- First gear on a 24 V motor that drives one wheel of a combat robot.
- Datum: the joint plane of the gear case; z runs away from the motor, whose face is at z = −11.
- Motor shaft: 12.7 mm diameter, ending at z = 22. Its key is 3.175 mm square, sits 1.8 mm deep and spans z = 1.5 to 20.5.
- It meshes with a hardened 63-tooth wheel, module 1, 20° pressure angle, whose face spans z = 1.5 to 11.5. The centres are 43.5 mm apart.
- The case leaves a space of 40 mm diameter round the shaft, up to z = 27.
- Torque 1.7 N m, reversing, with shocks; about 6,100 rpm; in grease.
- It must not creep along the shaft.
- Two a year.

Centres of 43.5 mm at module 1 make 87 teeth in all, so the pinion has 24. The keyway's corner reaches 8.1 mm from the axis and the tooth roots lie at 10.75 mm, which leaves 2.7 mm of steel. An 18-tooth pinion would have its roots at 7.75 mm, and the keyway would break through.

The tooth load is 1.7 / 0.012 = 142 N, or roughly 42 MPa in bending. Wear and reversing shocks matter more, so the teeth are hobbed in 16MnCr5 and case-hardened.

They are 11 mm wide, half a millimetre more than the wheel's at each end, so a small error in setting costs no contact. A 21 mm hub, just under the root diameter, lets the hob run out and carries an M4 set screw against creep, a quarter turn from the key. The hub stays soft, so its thread doesn't turn brittle. The bore is 12.72 mm, a close slide on the shaft.

CAD program (CadQuery, mm):

```python
"""Motor pinion."""

import math
import cadquery as cq

FAST = (1, 24, 63)
BACKLASH = 0.08
MOTOR_SHAFT = 12.7
MOTOR_PINION = ((12.72, 1, 0.3), (26, 1), (26, 12), (21, 12), (21, 21, 0.5), (12.72, 21, 0.3))
MOTOR_KEY = (3.175, 19, 1.8, MOTOR_SHAFT, 22)
MOTOR_SET_Z = 16.5


def polar(r, degrees):
    return r * math.cos(math.radians(degrees)), r * math.sin(math.radians(degrees))


def gear_outline(plane, module, teeth):
    """20 degree involute teeth with round roots, a tooth on +x."""
    step, pitch = 360 / teeth, module * teeth / 2
    base, tip, root = pitch * math.cos(math.radians(20)), pitch + module, pitch - 1.25 * module
    involute = lambda r: math.tan(math.acos(min(base / r, 1))) - math.acos(min(base / r, 1))
    half = lambda r: math.degrees((math.pi * module / 2 - BACKLASH / 2) / (2 * pitch) + involute(pitch) - involute(r))
    radii = (root + 0.3 * module, pitch - 0.2 * module, tip)
    gear = plane.moveTo(*polar(radii[0], -half(radii[0])))
    for k in range(teeth):
        a = k * step
        gear = (
            gear.threePointArc(polar(radii[1], a - half(radii[1])), polar(tip, a - half(tip)))
            .threePointArc(polar(tip, a), polar(tip, a + half(tip)))
            .threePointArc(polar(radii[1], a + half(radii[1])), polar(radii[0], a + half(radii[0])))
            .threePointArc(polar(root, a + step / 2), polar(radii[0], a + step - half(radii[0])))
        )
    return gear.close()


def key_height(key):
    """Square up to 8 wide; a 10 wide key is 8 high."""
    return min(key[0], 8)


def keyway_depth(key):
    """From the axis to the floor of the hub's keyway."""
    return key[3] / 2 - key[2] + key_height(key) + 0.2


key = MOTOR_KEY
set_screw = (4, MOTOR_SET_Z)

(bore, low, bore_chamfer), _, (_, shoulder), _, (hub_diameter, high, hub_chamfer), _ = MOTOR_PINION

teeth = gear_outline(cq.Workplane("XY", origin=(0, 0, low)), *FAST[:2]).extrude(shoulder - low)
hub = (
    cq.Workplane("XY", origin=(0, 0, shoulder))
    .circle(hub_diameter / 2)
    .extrude(high - shoulder)
    .faces(">Z")
    .edges()
    .chamfer(hub_chamfer)
)
wheel = (
    teeth.union(hub)
    .cut(cq.Workplane("XY", origin=(0, 0, low)).circle(bore / 2).extrude(high - low))
    .edges("%CIRCLE")
    .filter(lambda e: abs(e.radius() - bore / 2) < 1e-6)
    .chamfer(bore_chamfer)
)

hub_keyway = (
    cq.Workplane("XY", origin=(0, 0, low))
    .center(keyway_depth(key) / 2, 0)
    .rect(keyway_depth(key), key[0])
    .extrude(high - low)
)
# The set screw goes in from +y.
screw_hole = cq.Workplane("XZ", origin=(0, 0, set_screw[1])).circle(set_screw[0] / 2).extrude(-50)

result = wheel.cut(hub_keyway).cut(screw_hole)
```
